Each half of a drone's elevator is made in two lengths. Design the outer length on the left, which the servo drives.

Datum: the hinge axis and the middle of the servo's horn; outboard is positive, in mm.

- The tailplane ahead is 14.4 thick at the hinge, and its trailing edge lies 50 behind it, 1.8 thick. The tailplane's skins end 4.5 ahead of the hinge, and its rear spar 10 ahead.
- The hinge rod is 3 mm and draws out sideways.
- A fixed hinge lug, 6 wide and rounded to a radius of 3.5 about the hinge, stands at -24. It must locate the elevator along the span.
- The fixed tail begins at +105. Parts grow in the sun, so leave a gap there.
- The inner length begins at -27.5. It is a hollow wedge with 1 mm walls, open toward this part, and is bonded to it.
- The horn is a 2 mm plate that enters from below between 6 and 20 behind the hinge, and ends 1 above the hinge axis. It brings up to 3 N m, from a pushrod that runs fore and aft and is pinned to it 18 below the hinge.
- Travel ±25°. Keep it light.
- Salt spray; 40 a year.

The elevator is a thin wedge with a round nose of about 7.2 mm radius, centred on the hinge so that the gap stays constant over ±25°. I print it in PA12, hollow with 1 mm walls, 1.4 mm round the nose, and ream its bearings to 3.04 mm.

It stays solid from the inner end to just past the horn, where the torque enters. The horn is glued in a 2.2 mm slot, which reaches 32 mm behind the hinge. With the elevator 25° up, 3 N m takes 184 N in the pushrod. The root of the horn as given ends at 20 mm, so this force would pass 19.7 mm under the middle of its bond and twist it with 3.62 N m. Two faces of 14 × 6.6 mm have a polar moment of 3690 mm⁴, and their corners lie 7.7 mm from the middle: 3620 × 7.7 / 3690 is 7.6 MPa, and the 184 N itself adds up to 1 MPa. These 8.6 MPa are too much, as epoxy on PA12 may let go at 5 to 10 MPa. So I ask the horn's designer for a root that reaches 32 mm behind the hinge on the elevators' horns, and the slot is drawn to suit. The short horn must not be glued in. Two faces of 26 × 5.8 mm bring the stress down to 3.7 MPa, though the twist grows to 4.16 N m.

A tongue runs 14 mm into the inner length and is bonded there. A notch at the inner end, which the inner length closes, leaves 7 mm for the fixed lug, 0.5 mm on each side, and this sets the position along the span. The outer end stops at +102, so 3 mm remain for growth.

The rod bears beside the horn and in a 6 mm bush at the outer end. Between them the nose is hollow, and funnels guide the rod as it goes in.

The part in build123d (millimetres):

```python
"""Left outer elevator. The origin lies on the hinge axis in the middle of the horn; x runs aft and z up.
It is drawn as the right one and mirrored at the end, so in the result outboard is -y."""

import math
from functools import cache
from build123d import *

WING_SKIN = 0.9
GLUE = 0.1
LAP = 14
HOLLOW = (0.015, 0.94)
BOOM_Y = 550
TRAILING_EDGE = 2 * WING_SKIN
SAG = 0.625
FIN = ((254, 1802, 1990, 6), (265, 1784, 2000, 18), (360, 1730, 2000, 26), (609, 1803, 1963, 21))
BEND_R = 45
TAIL_Y = BOOM_Y - BEND_R
ELEVATOR_X = 1913
ELEVATOR_ARM_Y = 400
ARM_T = 2
HINGE_D = 3
HINGE_BORE, BUSH, END_GAP = HINGE_D + 0.04, 6, 3  # the bearings are reamed; the middle hinge locates a surface, whose ends are free to grow
LUG_Y = -24
CUT = Mode.SUBTRACT
ALONG_Y = Rot(-90, 0, 0)


def slab(x0, x1, y0=-2000, y1=2000, z0=-1000, z1=1000):
    return Solid.make_box(x1 - x0, y1 - y0, z1 - z0, Plane((x0, y0, z0)))


def peg(place, d, z0, z1):
    """A cylinder along the z of a place."""
    return place * Solid.make_cylinder(d / 2, z1 - z0, Plane((0, 0, z0)))


def funnel(place, d0, d1, z0, z1):
    """A cone along the z of a place, for a lead-in."""
    return place * Solid.make_cone(d0 / 2, d1 / 2, z1 - z0, Plane((0, 0, z0)))


def foil_line(y, le, te, thick, camber, face, inset=0.0, span=(0, 1)):
    """The upper (1) or lower (-1) line of a NACA four-digit section, an inset under its surface."""
    def point(u):
        s = u * u
        half = 5 * thick * (0.2969 * u - 0.126 * s - 0.3516 * s ** 2 + 0.2843 * s ** 3 - 0.1036 * s ** 4) + min(TRAILING_EDGE, thick / 5) / 2 * s
        return Vector(le + s * (te - le), y, camber * (te - le) * (1 - SAG - ((s - 0.4) / (0.4 if s < 0.4 else 0.6)) ** 2) + face * half)
    u0, u1 = map(math.sqrt, span)
    points = []
    for u in (u0 + (u1 - u0) * k / 14 for k in range(15)):
        along = (point(u + 1e-6) - point(u - 1e-6)).normalized()
        points.append(point(u) + Vector(along.Z, 0, -along.X) * (face * inset))
    if span[1] == 1:  # the trailing edge is trimmed square
        points[-1].X = te
    return Edge.make_spline(points, parameters=list(range(15)))


def tail_row(y):
    return (y, *FIN[-1][1:], 0)


def heights(row, y, x, inset=0.0):
    """z of the lower and the upper surface at x."""
    def on(line):
        low, high = 0, 1
        for _ in range(24):
            low, high = ((low + high) / 2, high) if (line @ ((low + high) / 2)).X < x else (low, (low + high) / 2)
        return (line @ low).Z
    return [on(foil_line(*row(y), face, inset)) for face in (-1, 1)]


def elevator_size(y):
    return heights(tail_row, 0, ELEVATOR_X)[1], FIN[-1][2] - ELEVATOR_X, 0


def flap_body(size, y0, y1):
    def section(y):
        r, chord, z = size(y)
        rim = [(0, y, r), (chord, y, z + TRAILING_EDGE / 2), (chord, y, z - TRAILING_EDGE / 2), (0, y, -r)]
        return Wire([Edge.make_three_point_arc(rim[-1], (-r, y, 0), rim[0]), *map(Edge.make_line, rim, rim[1:])])
    return Solid.make_loft([section(y0), section(y1)], ruled=True)


def flap_room(size, y0, y1, wall=1.0, ahead=4):
    def section(y):
        r, chord, z = size(y)
        half = lambda x: r + (TRAILING_EDGE / 2 - r) * x / chord - wall
        return Wire.make_polygon([(x, y, z * x / chord + s * half(x)) for x, s in ((ahead, 1), (HOLLOW[1] * chord - ahead, 1), (HOLLOW[1] * chord - ahead, -1), (ahead, -1))])
    return Solid.make_loft([section(y0), section(y1)], ruled=True)


def hinge_way(size, y0, y1, bush0, bush1):
    """The rod bears only in a bush at each end. Between them the nose is hollow and open to the room behind it, and funnels lead the rod on."""
    def section(y):
        r = size(y)[0] - 1.4
        rim = [(0, y, r), (5, y, r - 1), (5, y, 1 - r), (0, y, -r)]
        return Wire([Edge.make_three_point_arc(rim[-1], (-r, y, 0), rim[0]), *map(Edge.make_line, rim, rim[1:])])
    a, b = y0 + bush0, y1 - bush1
    add(Solid.make_loft([section(a + 2), section(b - 2)], ruled=True), mode=CUT)
    add([peg(ALONG_Y, HINGE_BORE, y0, y1), funnel(ALONG_Y, HINGE_BORE, 6, a, a + 2), funnel(ALONG_Y, 6, HINGE_BORE, b - 2, b)], mode=CUT)


HORN_ROOT = (6, 32, 1)  # from x, to x, top; so long that its glue holds the servo's full torque
JOINT_Y, HORN_BUSH = LUG_Y - 3.5, 5  # the long bush reaches so far past the horn's middle


def horn_slot():
    return slab(HORN_ROOT[0] - GLUE, HORN_ROOT[1] + GLUE, -ARM_T / 2 - GLUE, ARM_T / 2 + GLUE, -20, HORN_ROOT[2])


def horn_flap(size, y1):
    with BuildPart() as flap:
        add(flap_body(size, JOINT_Y, y1))
        add(flap_room(size, JOINT_Y - LAP, JOINT_Y + 1, 1 + GLUE, 4.6))
        add([flap_room(size, 6, y1 + 1), horn_slot()], mode=CUT)
        hinge_way(size, JOINT_Y, y1, HORN_BUSH - JOINT_Y, BUSH)
        add(slab(-20, 4.6, JOINT_Y, LUG_Y + 3.5), mode=CUT)
    return flap.part


@cache
def make_right_outer_elevator():
    return horn_flap(elevator_size, TAIL_Y - END_GAP - ELEVATOR_ARM_Y)


part = make_right_outer_elevator()

with BuildPart() as twin:
    mirror(part, about=Plane.XZ)

result = twin.part
```
